On a robot training table, one exercise has students guide a tool over a sloping surface. This part is that surface.

- It lies on four square posts, 15.9 mm across. In plan their centres form a 178 mm square.
- The post tops slope at 18° from front to rear. Each has an M5 thread at its centre, square to the slope.
- The whole upper face should be free for tracing, with nothing standing above it.
- A careless program may press on it with 50 N; it should give no more than a few tenths of a millimetre.
- The neighbouring exercise begins 114 mm to the left of the centre.
- Indoors, handled daily.
- 100 a year, without dies.

Seen square to the slope, the 178 mm post spacing stretches to 178 / cos 18° = 187.2 mm. The screw holes therefore stand 178 mm apart across and 187.2 mm along. With 9 mm from hole to edge, the plate becomes 196 x 205.2 mm and just covers the posts. Its left edge stays 16 mm from the neighbour.

It is 4.76 mm 6061-T6, cut by laser, with the holes finished in a drill jig. As a simple beam between the posts it sags about 0.06 mm under 50 N. Support at the corners alone adds to that, but it stays within tenths.

The four holes are countersunk for M5 heads 11.2 mm across, so nothing stands above the face. The cone is 2.9 mm deep and leaves a straight land below. There are no other holes. Tumbling takes the sharpness off the edges before painting.

CAD program (build123d, mm):

```python
"""Slope plate."""

import math
from build123d import *

CLEAR = {3: 3.4, 4: 4.5, 5: 5.5, 6: 6.6, 8: 9, 10: 11}
MODULE = (196, 196)
MODULE_TOP = 4.76
POST_SET = 9
SLOPE = 18
AXES = {"X": Vector(1, 0, 0), "Y": Vector(0, 1, 0), "Z": Vector(0, 0, 1)}
CENTRE, CUT = [(0, 0)], Mode.SUBTRACT


def point(axis, w, u=0, v=0):
    return Vector({"X": (w, u, v), "Y": (u, w, v), "Z": (u, v, w)}[axis])


def corners(w, h, at=(0, 0)):
    return [(at[0] + i * w / 2, at[1] + j * h / 2) for i, j in ((-1, -1), (1, -1), (1, 1), (-1, 1))]


def outline(axis, w, points, r=0):
    """A closed outline across the axis at w, through corners (u, v) or (u, v, radius)."""
    spots, bends = [point(axis, w, *p[:2]) for p in points], []
    for k, p in enumerate(spots):
        radius, a, b = points[k][2] if len(points[k]) > 2 else r, (spots[k - 1] - p).normalized(), (spots[(k + 1) % len(spots)] - p).normalized()
        half = math.radians(a.get_angle(b)) / 2
        bends.append((p + a * radius / math.tan(half), p + (a + b).normalized() * (radius / math.sin(half) - radius), p + b * radius / math.tan(half)) if radius else (p,))
    edges = []
    for bend, following in zip(bends, bends[1:] + bends[:1]):
        edges += [Edge.make_three_point_arc(*bend)] if len(bend) > 1 else []
        edges += [Edge.make_line(bend[-1], following[0])] if (bend[-1] - following[0]).length > 1e-6 else []
    return Wire(edges)


def pad(axis, a, b, w, h, at=CENTRE, r=0, mode=Mode.ADD):
    """Extrudes a rectangle with corner radius r at each place."""
    extrude([Face(outline(axis, a, corners(w, h, p), r)) for p in at], b - a, dir=AXES[axis], mode=mode)


def turned(axis, profile, at=CENTRE, mode=Mode.ADD):
    """Revolves a profile of (radius, place along the axis[, corner radius]) about each place."""
    solid = Solid.revolve(Face(outline("Y", 0, profile)), 360, Axis.Z)
    add([Plane(point(axis, 0, *p), z_dir=AXES[axis]) * solid for p in at], mode=mode)


def rod(axis, d, a, b, at=CENTRE, mode=Mode.ADD):
    turned(axis, [(0, a), (d / 2, a), (d / 2, b), (0, b)], at, mode)


def bore(axis, d, a, b, at=CENTRE):
    rod(axis, d, a, b, at, CUT)


def countersunk(axis, m, a, b, at):
    """A hole from a to b for a countersunk screw whose head lies at a."""
    head = 1.12 * m
    turned(axis, [(0, a), (head, a), (CLEAR[m] / 2, a + math.copysign(head - CLEAR[m] / 2, b - a)), (CLEAR[m] / 2, b), (0, b)], at, CUT)


def post_places(size):
    return corners(size[0] - 2 * POST_SET, size[1] - 2 * POST_SET)


SLOPE_RUN = MODULE[1] - 2 * POST_SET
SLOPE_PLATE = (MODULE[0], SLOPE_RUN / math.cos(math.radians(SLOPE)) + 2 * POST_SET)


def module_top(size, *holes, t=MODULE_TOP):
    with BuildPart() as top:
        pad("Z", 0, t, *size, r=2)
        countersunk("Z", 5, t, 0, post_places(size))
        for d, at in holes:
            bore("Z", d, 0, t, at)
    return top.part


result = module_top(SLOPE_PLATE)
```
